This part carries the head of a bench soldering robot. It runs up and down beside the housing's left wall and reaches forward to the iron.

Datum: the midpoint between two M4 screws, 34 mm apart vertically, that hold it to a spacer.
- Spacer: 9 mm wide, 46 mm high; its end stands 3 mm out from the wall and must locate the arm.
- Cross plate of the head: 6 mm thick and 38 mm high, centred 71 mm forward and 93 mm up. Its end stands 8 mm out from the wall and has two M3 threads 29 mm apart.
- On the outer side, a bracket needs M3 threads 7 mm in front and behind, 6 mm up; a cable clip needs one 5 mm behind, 86 mm up.
- The iron is 111 mm forward. It pushes up with 15 N, or 200 N in a crash.
- Nothing may scrape the wall. 400 a year.

Between wall and cross plate there are 8 mm. I give 6 mm to the arm and leave 2 mm of air. A groove 1 mm deep then takes the spacer's end, so the arm can't tilt on its screws.

The arm is one flat plate, milled from aluminium 6061-T6 in one set-up from the wall side. An upright leg holds the spacer, and a beam 38 mm high matches the cross plate. A sloping edge joins them, with a 20 mm radius at the knee. The cross plate's screws enter from the wall side, so they are countersunk flush.

In a crash, 200 N acts 111 mm forward and about 27 mm beside the plate's middle. At the upper spacer screw the leg is 37 mm wide. Bending in both directions adds up to roughly 50 MPa there, against a yield of about 275 MPa. In normal work it is under 4 MPa.

The model, in FreeCAD:

```python
"""Arm."""

import math

import FreeCAD as App
import Part
from FreeCAD import Vector

LEFT = Vector(-1, 0, 0)
RIGHT = Vector(1, 0, 0)
CLEAR = {2: 2.4, 2.5: 2.9, 3: 3.4, 4: 4.5, 5: 5.5}
KEY_DEPTH = 1
KEY_PLAY = 0.06
SHEET = 1.2
BASE_T = 4
FOOT_H = 14
DECK = FOOT_H + BASE_T
FLOOR = DECK + SHEET
IRON_X = 102
DRIVE = Vector(188, 200, FLOOR)
RAIL_X, RUNNER_Z = -37, 127
CARRIAGE_W = 28
SPACER_W, SPACER_H, SPACER_T, ARM_SCREW_ZS = 9, 46, 7, (-17, 17)
ARM_T = 6
ARM = DRIVE + Vector(RAIL_X - CARRIAGE_W / 2 + 2 * KEY_DEPTH - SPACER_T - ARM_T, 0, RUNNER_Z)
ARM_BACK, ARM_LEG, ARM_THROAT, ARM_FRONT = 12.5, -20, -49, -76
ARM_FOOT, ARM_KNEE, ARM_BEAM, ARM_TOP = -26, 6, 74, 112
ARM_TIE = (5, 86)
STRIKER_SCREWS = [(-7, 6), (7, 6)]
HEAD = Vector(IRON_X, 126, ARM.z + ARM_TOP + 21)
CROSS_T = 6
CROSS_H = ARM_TOP - ARM_BEAM
CROSS_END_ZS = (-14.5, 14.5)


def outline(x, *corners):
    """A polygon (y, z) in the plane at x; a third number rounds that corner."""
    points = [Vector(x, c[0], c[1]) for c in corners]
    arcs, ends = [], []
    for i, corner in enumerate(corners):
        p = points[i]
        if len(corner) < 3:
            arcs.append(None)
            ends.append((p, p))
            continue
        r = corner[2]
        before = (points[i - 1] - p).normalize()
        after = (points[(i + 1) % len(points)] - p).normalize()
        half = before.getAngle(after) / 2
        start = p + before * (r / math.tan(half))
        end = p + after * (r / math.tan(half))
        middle = p + (before + after).normalize() * (r / math.sin(half) - r)
        arcs.append(Part.Arc(start, middle, end).toShape())
        ends.append((start, end))
    edges = []
    for i, arc in enumerate(arcs):
        if arc:
            edges.append(arc)
        edges.append(Part.LineSegment(ends[i][1], ends[(i + 1) % len(ends)][0]).toShape())
    return Part.Face(Part.Wire(edges))


def holes(way, points, d, depth):
    """Holes into the face that looks the given way."""
    return [Part.makeCylinder(d / 2, depth, Vector(*p), -way) for p in points]


def countersink(way, points, d, bore):
    return [Part.makeCone(d / 2, bore / 2, (d - bore) / 2, Vector(*p), -way) for p in points]


def countersunk(way, points, size, depth):
    return (holes(way, points, CLEAR[size], depth)
            + countersink(way, points, 2.24 * size, CLEAR[size]))  # ISO 10642


part = outline(0, (ARM_BACK, ARM_FOOT, 4), (ARM_BACK, ARM_TOP, 5), (ARM_FRONT, ARM_TOP), (ARM_FRONT, ARM_BEAM),
               (ARM_THROAT, ARM_BEAM, 5.5), (ARM_LEG, ARM_KNEE, 20), (ARM_LEG, ARM_FOOT, 4))
part = part.extrude(Vector(ARM_T, 0, 0))

key_y, key_z = (SPACER_W + KEY_PLAY) / 2, (SPACER_H + 14) / 2
keyway = outline(ARM_T - KEY_DEPTH, (-key_y, -key_z, 3.2), (key_y, -key_z, 3.2),
                 (key_y, key_z, 3.2), (-key_y, key_z, 3.2))  # keyway for the spacer
part = part.cut(keyway.extrude(Vector(KEY_DEPTH, 0, 0)))

cuts = holes(LEFT, [(0, 0, z) for z in ARM_SCREW_ZS], CLEAR[4], ARM_T)
cuts += holes(LEFT, [(0, *p) for p in STRIKER_SCREWS + [ARM_TIE]], 3, ARM_T)
cuts += countersunk(RIGHT, [(ARM_T, HEAD.y + CROSS_T / 2 - ARM.y, ARM_BEAM + CROSS_H / 2 + z) for z in CROSS_END_ZS], 3, ARM_T)
for tool in cuts:
    part = part.cut(tool)

result = part.removeSplitter()
Part.show(result)
```
